In a breaker pole this lever passes the toggle's movement to the latch that closes the contact, and it must keep the toggle from reaching OFF while the contact is welded. It swings 26 degrees on a 2 mm pin; measured from that pin with the contact closed, and from the pole's mid-plane, a 1.5 mm wire link drives it 9.5 mm up and 7.2 mm out from the rail, where a 2 mm thick pawl with a 3.55 mm eye also turns, 2.4 to 4.4 mm to one side. The contact arm, 2 mm thick on the mid-plane, has a 6.4 mm round head centred 9.5 mm out, and a 3.2 mm spring with a 2.8 mm bore bears 2.6 mm up and 11 mm toward the rail, centred 3.4 mm to the other side. With a welded contact the link pulls with about 75 N; parts near the arc get hot, and 36,000 are needed a year.

The pawl's grip depends on where this arm holds it, so the arm must keep its size when hot and damp. PPS with 40% glass does; nylon would swell and creep. It is injection moulded.

A 2 mm web lies beside the contact arm and joins pin, link and spring seat. Bosses, sleeve and spur all rise from it to one side, so the back is flat and the mould opens without slides.

At the link a 3.4 mm sleeve carries the pawl, with the link's leg inside it. Both turn about one axis, and the pawl doesn't rub on the wire.

The spur reaches across behind the contact arm's head with 1 mm of gap. In normal opening the head moves away ahead of it. If it is welded, the spur meets it and blocks the toggle. The force there is 75 N x 11.7 / 9.5 = about 92 N. The spur is a rib 2.4 mm thick that runs into the sleeve, which stiffens it against this push.

The tail carries a nib that centres the spring.

The model, in OpenSCAD:

```openscad
// Closing arm. Guides the link's leg round the pivot and carries the pawl on a sleeve; its tail seats the trip spring, and its spur stands behind the contact arm's head.

$fn = 96;

CASE_RIB = 1.2;
CASE_BOSS = 5;
PIVOT_PIN = [2, 14];
WEB_Z = [2.4, 4.4];
LINK_D = 1.5;
KNEE = [9.5, 7.2];
KNEE_SLEEVE = 3.4;
SPUR_D = 2.4;  // the closing arm's spur behind the contact arm's head
SPUR_GAP = 1;
PIN_PLAY = 0.15;
PADDLE_AT = [-7, -11];
POLE_BLADE = [6.4, 2];
BLADE_PEG = [2.5, 9.5];
TRIP_SEAT = 2.6;
WALL = 2;
DRAFT = 0.5;
eps = 0.01;

// A round boss or hole, narrowing upwards by the draft.
module boss(d, zs, at = [0, 0], draft = 0) {
    rise = zs[1] - zs[0];
    translate([at[0], at[1], zs[0]])
        cylinder(h = rise, r1 = d / 2, r2 = d / 2 - rise * tan(draft));
}

// Rounds the inner and outer corners of a profile.
module rounded(r) {
    offset(r = r) offset(delta = -r)
        offset(r = -r) offset(delta = r)
            children();
}

ARM_SIDE = POLE_BLADE[1] / 2 + 0.1;

near = -WEB_Z[0];
far = -WEB_Z[1];
seat_y = PADDLE_AT[1];
tip = [(POLE_BLADE[0] + SPUR_D) / 2 + SPUR_GAP, BLADE_PEG[1]];

module web() {
    hull() {
        circle(d = CASE_BOSS);
        translate(KNEE) circle(d = CASE_BOSS);
    }
    // tail
    rounded(0.5)
        polygon([
            [0, 0],
            [0, -2],
            [TRIP_SEAT, seat_y + 2.5],
            [TRIP_SEAT, seat_y - 2],
            [TRIP_SEAT + WALL, seat_y - 2],
            [TRIP_SEAT + WALL, 2]
        ]);
    // spring seat
    translate([TRIP_SEAT, seat_y])
        rounded(0.5) square([3, 1.8], center = true);
}

module spur() {
    hull()
        for (at = [tip, KNEE])
            boss(SPUR_D, [far, POLE_BLADE[1] / 2], at, DRAFT);
}

difference() {
    union() {
        translate([0, 0, far]) linear_extrude(near - far) web();
        spur();
        boss(PIVOT_PIN[0] + 2 * CASE_RIB, [near, -ARM_SIDE]);
        boss(KNEE_SLEEVE + 0.8, [near, WEB_Z[0] - 0.1], KNEE, DRAFT);
        boss(KNEE_SLEEVE, [0, WEB_Z[1] + 0.2], KNEE);
    }
    boss(PIVOT_PIN[0] + PIN_PLAY, [far - eps, WEB_Z[1] + 0.2 + eps]);
    boss(LINK_D + PIN_PLAY, [far - eps, WEB_Z[1] + 0.2 + eps], KNEE);
}
```
